Please design the rear cover of a robot's base. Heights are from the floor, lengths back from the robot's centre. It carries on the fenders' surface; they end 405.5 mm back, where they are about 382 mm out to each side at 310 mm height. The cover may bulge to 510 mm back. Its lower edge is at 77 mm, and the skirt above begins at 400 mm.

A rubber bumper arch shows through it: its top is at 166.5 mm, and it reaches 237 mm out to each side at the foot and 197 mm at the top, with 53.5 mm corner radii. It wants 1.5 mm of air. Tail lamps fill the upper corners, from 235.5 mm outward and 372.5 mm upward. Two ribs, 275 mm out to each side, are bonded in behind the cover and screwed to the chassis, so it needs no screw holes. With a stay bonded in the middle, they take a knee or a trolley pushing with 250 N. It stands outdoors, -10 to 50 °C. 100 a year.

A wide, shallow, doubly curved skin at 100 a year is a job for vacuum forming. I take ABS, 4 mm thick, which is stiff enough between ribs and takes paint. The shape bulges to about 500 mm back near the top and draws in toward the sill.

All edges are routed after forming, so they can be placed closely. The front edges lie 406.5 mm back and the top at 399 mm, which leaves even 1 mm seams to fenders and skirt. No flange is turned in, so the shape stays open.

The bumper's opening reaches up to 168 mm with 55 mm corners and follows the arch at 1.5 mm. It runs out through the lower edge. The lamp notches start at 235 mm out and 372 mm up, 0.5 mm clear of the lamps. Their inner corners have a 10 mm radius, which a router bit leaves anyway.

The model, in CadQuery:

```python
"""Tail."""

import math
import cadquery as cq

WALL = 4            # formed ABS covers
SEAM = 1            # gap between two covers
TRIM_R = 10         # inside corners that the router leaves
BASE = (
    (40, 0, 356, -440, 436, 0, 3, 5.3, 3.5, 9),
    (110, 0, 370, -471, 459, 0, 3, 5.3, 3.5, 9),
    (200, 0.01, 385, -489, 483, 0, 3, 5.3, 3.5, 9.3),
    (300, 0.04, 399, -498, 495, 0, 3, 5.3, 3.5, 10.7),
    (358, 0.075, 403, -504, 501, 0, 3, 5.3, 3.5, 11.2),
    (392, 0.076, 394, -494, 497, 0, 3, 5.3, 3.5, 11.2),
    (408, 0.08, 364, -460, 474, 0, 3, 5, 3.4, 9),
    (462, 0.105, 298, -374, 392, -15, 2.8, 3.8, 2.9, 4),
    (526, 0.135, 247, -294, 290, -35, 2.4, 2.6, 2.3, 2.4),
    (555, 0.15, 232, -268, 252, -45, 2.2, 2.2, 2.1, 2.1),
    (555, 0.15, 212, -246, 228, -45, 2.2, 2.2, 2.1, 2.1),
    (555, 0.15, 190, -222, 204, -45, 2.2, 2.2, 2.1, 2.1),
    (555, 0.15, 160, -190, 174, -45, 2.2, 2.2, 2.1, 2.1),
    (555, 0.15, 120, -150, 134, -45, 2.2, 2.2, 2.1, 2.1),
)
SCOOP_X, SCOOP_LEAN = 292, 0.29             # the hollow in each flank: its floor at the sill, and how it leans out
SCOOP_FRONT, SCOOP_RAKE, SCOOP_REAR, SCOOP_REAR_RAKE, SCOOP_BLEND = -78, 0.45, 244, 0.08, 105
SILL = 77                                   # lower edge of the base covers
TAIL_TOP, FENDER_END = 399, 406
BUMPER_NOTCH, BUMPER_NOTCH_R = ((-246, 60), (246, 60), (198, 168), (-198, 168)), 55
TAIL_LAMP_NOTCH = ((235, 372), (440, 372), (440, 430), (235, 430))


def along_y(points, y0, y1):
    """A polygon drawn in (x, z), from y0 to y1."""
    return cq.Workplane("XZ", origin=(0, y1, 0)).polyline(points).close().extrude(y1 - y0)


def blend(rows, level):
    """The row at a fractional level, on the cubic B-spline that the rows control."""
    k = max(0, min(int(level), len(rows) - 2))
    t = level - k
    b, c = rows[k], rows[k + 1]
    a = rows[k - 1] if k else [2 * p - q for p, q in zip(b, c)]
    d = rows[k + 2] if k + 2 < len(rows) else [2 * q - p for p, q in zip(b, c)]
    weights = (1 - t) ** 3, 3 * t ** 3 - 6 * t * t + 4, -3 * t ** 3 + 3 * t * t + 3 * t + 1, t ** 3
    return [sum(w * v for w, v in zip(weights, column)) / 6 for column in zip(a, b, c, d)]


def ease(t):
    t = max(0.0, min(1.0, t))
    return t ** 3 * (10 - 15 * t + 6 * t * t)


def on_skin(rows, turn, level):
    """A point of a body; turn runs from 0 at the front over 90 at the left flank to 180 at the rear."""
    z, rise, half, front, rear, mid, *powers = blend(rows, level)
    s, c = math.sin(math.radians(turn)), math.cos(math.radians(turn)) * (rear - front) / 2
    p, q, reach = (*powers[:2], mid - front) if c > 0 else (*powers[2:], rear - mid)
    u, v = abs(s), abs(c) / reach
    r = 1 / max(u, v)
    for _ in range(7):
        r -= r * ((r * u) ** p + (r * v) ** q - 1) / (p * (r * u) ** p + q * (r * v) ** q)
    x, y = half * r * u, mid - r * c
    z += rise * y
    up = z - SILL
    deep = 8 * math.log1p(math.exp((x - SCOOP_X - SCOOP_LEAN * up) / 8))
    x -= deep * ease((y - SCOOP_FRONT + SCOOP_RAKE * up) / SCOOP_BLEND) * ease((SCOOP_REAR - SCOOP_REAR_RAKE * up - y) / SCOOP_BLEND)
    return cq.Vector(math.copysign(x, s), y, z)


def under_skin(rows, turn, level, depth):
    """The point that lies depth under the skin."""
    point = on_skin(rows, turn, level)
    if not depth:
        return point
    across = on_skin(rows, turn + 0.01, level) - on_skin(rows, turn - 0.01, level)
    upward = on_skin(rows, turn, level + 0.001) - on_skin(rows, turn, level - 0.001)
    return point - across.cross(upward).normalized() * depth


def steps(start, end, pitch):
    count = max(4, round(abs(end - start) / pitch))
    return [start + (end - start) * k / count for k in range(count + 1)]


def net(rows, turns, levels, depth):
    """Points of the surface at a depth, a row for each level."""
    way = steps(*turns, 1.25)
    return [[under_skin(rows, turn, level, depth) for turn in way] for level in steps(*levels, 0.2)]


def spline(points):
    return cq.Edge.makeSpline(points, parameters=list(range(len(points))))


def skin(rows, turns, levels, depth):
    """The smooth face through the net at a depth."""
    wires = [cq.Wire.assembleEdges([spline(row)]) for row in net(rows, turns, levels, depth)]
    return next(face for face in cq.Solid.makeLoft(wires).Faces() if face.geomType() == "BSPLINE")


def panel(room, rows, turns, levels, outer=0, inner=WALL):
    """The part of a room that lies between two depths of a body's skin."""
    skins = [skin(rows, turns, levels, depth) for depth in (outer, inner)]
    # the wall is by far the thinnest of the pieces outside, between and inside the skins
    wall = min(room.val().split(*skins).Solids(), key=lambda piece: piece.Volume())
    return cq.Workplane(obj=wall)


def make_tail():
    front = FENDER_END + SEAM / 2
    room = (
        cq.Workplane("XY")
        .box(840, 540 - front, TAIL_TOP - SILL, centered=(True, False, False))
        .translate((0, front, SILL))
    )
    bumper = along_y(BUMPER_NOTCH, 380, 540).edges("|Y and >Z").fillet(BUMPER_NOTCH_R)
    lamp = along_y(TAIL_LAMP_NOTCH, 380, 540).edges("|Y and <Z and <X").fillet(TRIM_R)
    return (
        panel(room, BASE, (120, 240), (0.2, 4.8))
        .cut(bumper)
        .cut(lamp)
        .cut(lamp.mirror("YZ"))
    )


result = make_tail()
```
